Two people's hands are not needed to move this 16.3 kg bench instrument: one person lifts it by a ledge on each side, so each ledge carries 80 N. The ledge lies on a steel flange and is held by two M4 screws 110 mm apart, 13.5 mm inward of the flange's outer face. The side panel's outside is 2 mm beyond that face. Above, the case leaves a gap 156 long and 5.3 high; its edge bulges from about 5.5 mm beyond the face at the gap's ends to 9 in the middle. Hands may be gloved, and the surface is wiped with disinfectant. 600 are needed a year.

A flat plate is enough, milled from acetal, which is kind to the fingers and needs no paint. It is 5 mm thick, leaving 0.3 mm under the case, and 154 mm long, leaving 1 mm at each end. Gloved fingertips need a ledge of about 20 mm. An outer edge that followed the case, 6 mm beyond the flange at the ends and 9.5 in the middle, would leave only 4 to 7.5 mm past the side panel. That is 12.5 to 16 mm short, and the instrument could slip from the hands. So the outer edge is straight and lies 22 mm beyond the flange along its whole length, which gives a ledge of 20 mm.

The lift acts in the middle of the ledge, 25.5 mm outside the screw line. Across the section through both 4.5 mm holes, 80 × 25.5 / (145 × 5² / 6) gives 3.4 MPa, so strength does not decide the thickness. The outline's corners are rounded by 2 mm. The fingers pull on the outer edge with 80 N, and square rims could hurt them or tear a glove, so the plate's upper and lower rims are rounded by 1.5 mm all round.

The part in OpenSCAD (millimetres):

```openscad
// Grip. It lies on the flange at z = 0. y is measured from the instrument's middle plane: the flange's outer face is at y = -121.5, and the ledge points to -y.

$fn = 96;

CLEAR_4 = 4.5; // clearance hole
GRIP_X = [73, 228];
GRIP_T = 5;
GRIP_INNER = 101;
GRIP_OUTER = 143.5; // 22 beyond the flange, for a ledge of 20 past the side panel
GRIP_RIM = 1.5; // radius of the rims, for the fingers
GRIP_CORNER = 2;
FLANGE_Y = 108;
GRIP_HOLES = [[-55, -FLANGE_Y], [55, -FLANGE_Y]];
eps = 0.01;

function arc(centre, r, from, to, steps = 24) =
    [for (i = [0:steps])
        let (a = from + (to - from) * i / steps)
        centre + r * [cos(a), sin(a)]];

// A round hole at each point, d across.
module bore(at, d, z0, z1) {
    for (p = at)
        translate([p[0], p[1], z0 - eps])
            cylinder(d = d, h = z1 - z0 + 2 * eps);
}

// A round corner post with its lower and upper rim rounded.
module corner() {
    x = GRIP_CORNER - GRIP_RIM;
    rotate_extrude()
        polygon(concat(
            [[0, 0]],
            arc([x, GRIP_RIM], GRIP_RIM, -90, 0),
            arc([x, GRIP_T - GRIP_RIM], GRIP_RIM, 0, 90),
            [[0, GRIP_T]]
        ));
}

module grip() {
    half = (GRIP_X[1] - GRIP_X[0]) / 2 - 0.5;
    difference() {
        hull()
            for (x = [-half + GRIP_CORNER, half - GRIP_CORNER],
                 y = [-GRIP_OUTER + GRIP_CORNER, -GRIP_INNER - GRIP_CORNER])
                translate([x, y, 0])
                    corner();
        bore(GRIP_HOLES, CLEAR_4, 0, GRIP_T);
    }
}

grip();
```
